- Joins two pivoting blades to a drone's rotor.
- Datum: the rotor's top face and axis, blades along X, in mm.
- Rotor: a spigot 15.94 across and 2 high; M4 threads at (±8, ±13.9) in a 40 mm boss.
- Pivots at X ±30. Each blade's root is a round eye, 13.5 in radius and 12 thick, centred 18 above the face, with flanks that run straight out from it, 27 apart, for 8 mm past the pivot. Under it lie a 0.5 washer and a 1 mm wave washer.
- A bridge, 20 wide, lies 24.5 above the face and holds the pivots' upper ends. It has two windows, 14 long and 7 wide, centred at X ±12.5. It also needs support near the middle.
- Each pivot is a shoulder screw from above: 8 mm shoulder ending 6.5 above the face, then M6 x 6.
- Each blade pulls 3.9 kN at 5,200 rpm, half of it through the hub.
- For folding, blades swing at least 93 degrees each way. They need a stop at both ends.
- Outdoors, in spray mist; 6,000 a year.

Half of a blade's pull, 1.95 kN, enters 6.5 mm above the middle of the base plate. Taken by the plate alone, that bends its weakest section, about 22 x 4 mm between the centre bore and the screw holes, at about 220 MPa, with 22 MPa of tension on top. 7075 yields at about 500 MPa, so I mill the hub from a block of it, and have it anodised against the spray.

The shoulder sits 4 mm deep in a reamed 8 mm bore. The bore takes the pull, at 1,950 / 32 = 61 MPa, and the M6 thread below only holds the screw down.

Two posts rise to 10.5 mm and seat the washers. Each runs inward as a 7 mm rib to a pillar, 12 mm from the axis, that reaches up to the bridge's level. The pillar is the stop: the round eye turns past it with 1 mm to spare, and the blade's straight flank meets it after 104 degrees either way, past the 93 needed.

The pillars also support the bridge near its middle. Each stands under a 7 mm wide window, and a round 7 mm pillar would end wholly inside it and carry nothing. So each is 11 mm across the hub and 7 mm along it, with ends rounded at 3.5 mm, and reaches 2 mm under the bridge on each side of the window.

A 16 mm bore centres the hub on the spigot. The four screws stand beside the bridge, so the assembled propeller goes on and off whole.

The model, in build123d:

```python
"""Blade hub. The rotor's top face, the brief's datum, lies at Z = 75 here."""

from math import cos, radians, sin
from build123d import *

CAP_TOP = 75
HUB_D = 40
SHAFT_HEAD_D = 16
HUB_CIRCLE, HUB_ANGLE = 32, 60  # the hub's four screws stand beside the bridge, so that a balanced propeller goes on whole
PIVOT_R = 30
PIVOT_D = 8
BLADE_Z, BLADE_ROOT, WASHER = 93, 12, 0.5
HUB_PLATE, HUB_WIDTH = 4, 20
PILLAR_R, PILLAR_D, BRIDGE = 12, 7, 4
PILLAR_WIDTH = 11  # across the hub: 2 under the bridge on each side of its 7 wide window
BLADE_SPRING = 1  # a wave washer under each blade keeps its friction
POST_TOP = BLADE_Z - BLADE_ROOT / 2 - WASHER - BLADE_SPRING
BRIDGE_Z = BLADE_Z + BLADE_ROOT / 2 + WASHER
PIVOT_HEAD = 2
PIVOT_SHOULDER = 20
PIVOT_FOOT = BRIDGE_Z + BRIDGE - PIVOT_HEAD - PIVOT_SHOULDER


def rod(d, start, end, end_d=None):
    """A cylinder or cone between two points."""
    start, end = Vector(start), Vector(end)
    plane, length = Plane(start, z_dir=end - start), (end - start).length
    return Solid.make_cone(d / 2, end_d / 2, length, plane) if end_d and end_d != d else Solid.make_cylinder(d / 2, length, plane)


HUB_SCREWS = [(HUB_CIRCLE / 2 * cos(radians(a)), HUB_CIRCLE / 2 * sin(radians(a)))
              for a in (HUB_ANGLE, 180 - HUB_ANGLE, 180 + HUB_ANGLE, -HUB_ANGLE)]


def hub_outline():
    with BuildSketch() as outline:
        SlotCenterToCenter(2 * PIVOT_R, HUB_WIDTH)
        Circle(HUB_D / 2)
        fillet([v for v in outline.vertices() if abs(v.X) < HUB_D / 2 and abs(abs(v.Y) - HUB_WIDTH / 2) < 0.01], 6)
    return outline.sketch


def hub_pillar():
    """A pillar in plan, with round ends."""
    end = (PILLAR_WIDTH - PILLAR_D) / 2
    with BuildSketch() as pillar:
        with Locations((PILLAR_R, 0)):
            Rectangle(PILLAR_D, 2 * end)
        with Locations((PILLAR_R, end), (PILLAR_R, -end)):
            Circle(PILLAR_D / 2)
    return pillar.sketch


def hub_post():
    """One post in plan: a seat for the blade, running in to the pillar that stops it."""
    with BuildSketch() as post:
        with Locations((PIVOT_R, 0)):
            Circle(HUB_WIDTH / 2 - 1)
        add(hub_pillar())
        with Locations((PILLAR_R, 0)):
            Rectangle(PIVOT_R - PILLAR_R, PILLAR_D, align=(Align.MIN, Align.CENTER))
        fillet([v for v in post.vertices() if PILLAR_R + 1 < v.X < PIVOT_R and abs(abs(v.Y) - PILLAR_D / 2) < 0.01], 5.5)
    return post.sketch


with BuildPart() as hub:
    extrude(Pos(0, 0, CAP_TOP) * hub_outline(), HUB_PLATE)
    for turn in (0, 180):
        extrude(Rot(0, 0, turn) * Pos(0, 0, CAP_TOP) * hub_post(), POST_TOP - CAP_TOP)
        extrude(Rot(0, 0, turn) * Pos(0, 0, POST_TOP) * hub_pillar(), BRIDGE_Z - POST_TOP)
    add([rod(d, (x, y, CAP_TOP), (x, y, BRIDGE_Z)) for x, y, d in ((0, 0, SHAFT_HEAD_D), *((*p, 4.5) for p in HUB_SCREWS))], mode=Mode.SUBTRACT)
    with Locations((PIVOT_R, 0, POST_TOP), (-PIVOT_R, 0, POST_TOP)):
        CounterBoreHole(3, PIVOT_D / 2, POST_TOP - PIVOT_FOOT)

result = hub.part
```
